This lever locks the slider of a height gauge by turning an M8 × 1.25 screw. Datum: the screw's axis, at the plane where its 6 mm square begins. The square runs 3.5 mm outwards and has an M3 thread in its end.

The slider's cover lies 0.7 mm inboard of the datum plane, and the case side is 7.2 mm outboard; stay between them. Locked, the lever points straight back, where the case ends 15 mm behind the axis, and a finger must still catch it.

It frees by swinging up and over to the front through about 117°. There it must rest on a lug whose rear upper corner is 8 mm above and 6.8 mm ahead of the axis.

Locking takes 0.36 N·m from a 20 N push; careless hands give 60 N. The screw's tip wears, so the locked position must be resettable. Oily workshop, 4,000 a year.

A 20 N push must give 0.36 N·m, so the thumb needs to act 18 mm from the axis. The arm reaches 25 mm, which leaves 10 mm standing out behind the case when locked. Four small grooves on one flank give grip.

The arm is 4.5 mm wide. With half of that on the lug's side, it meets the lug's corner at the required angle. At 6 mm thick it stays inside the case side. Sixty newtons at 23 mm bend it at the hub with about 60 × 16 = 960 N·mm, or roughly 50 MPa, which is low for zinc.

The socket has eight points, so the lever can be refitted on the square in 45° steps, each worth 0.16 mm of screw travel. That takes up wear. About 1.3 mm of metal remains outside the points in the 11 mm hub.

Die casting forms socket, countersink and grooves in one shot, with 1.5° of draft outside and 2° in the socket. The lever is then chrome plated.

The part in build123d (millimetres):

```python
"""Clamp lever."""

from build123d import *

RIB_PITCH = 2.5
LEVER_T = 6
LEVER_L = 23
SOCKET_H = 3.5
SQUARE = 6
CUT = Mode.SUBTRACT


def mid(span):
    return sum(span) / 2


def size(span):
    return span[1] - span[0]


def about(centre, width):
    return centre - width / 2, centre + width / 2


def patch(x, y, z, r=0):
    with BuildSketch(Plane.XY.offset(z)) as sketch:
        with Locations((mid(x), mid(y))):
            RectangleRounded(size(x), size(y), r) if r else Rectangle(size(x), size(y))
    return sketch.sketch


def turned(profile, mode=Mode.ADD):
    """Feature: a closed profile of (diameter, z), revolved about Z."""
    with BuildSketch(Plane.XZ) as sketch:
        Polygon(*[(d / 2, z) for d, z in profile], align=None)
    return revolve(sketch.sketch, Axis.Z, mode=mode)


def lever_socket():
    """Eight points: the lever is reset on the screw's square in steps of 45 degrees."""
    with BuildPart() as socket:
        for turn in (0, 45):
            extrude(Rot(0, 0, turn) * patch(about(0, SQUARE), about(0, SQUARE), SOCKET_H, 0.4), amount=-SOCKET_H, taper=-2)
    return socket.part


with BuildPart() as lever:
    with BuildSketch() as plan:
        Circle(5.5)
        SlotCenterPoint((LEVER_L / 2, 0), (LEVER_L, 0), 4.5)
        with Locations(*[(LEVER_L - 1 - k * RIB_PITCH, 2.9) for k in range(4)]):  # thumb ribs
            Circle(1, mode=CUT)
        fillet(plan.vertices().filter_by_position(Axis.X, 4, 6), 4)
    extrude(amount=LEVER_T, taper=1.5)
    add(lever_socket(), mode=CUT)
    turned([(0, SOCKET_H), (3.3, SOCKET_H), (3.4, LEVER_T - 1.7), (6.8, LEVER_T), (0, LEVER_T)], CUT)

result = lever.part
```
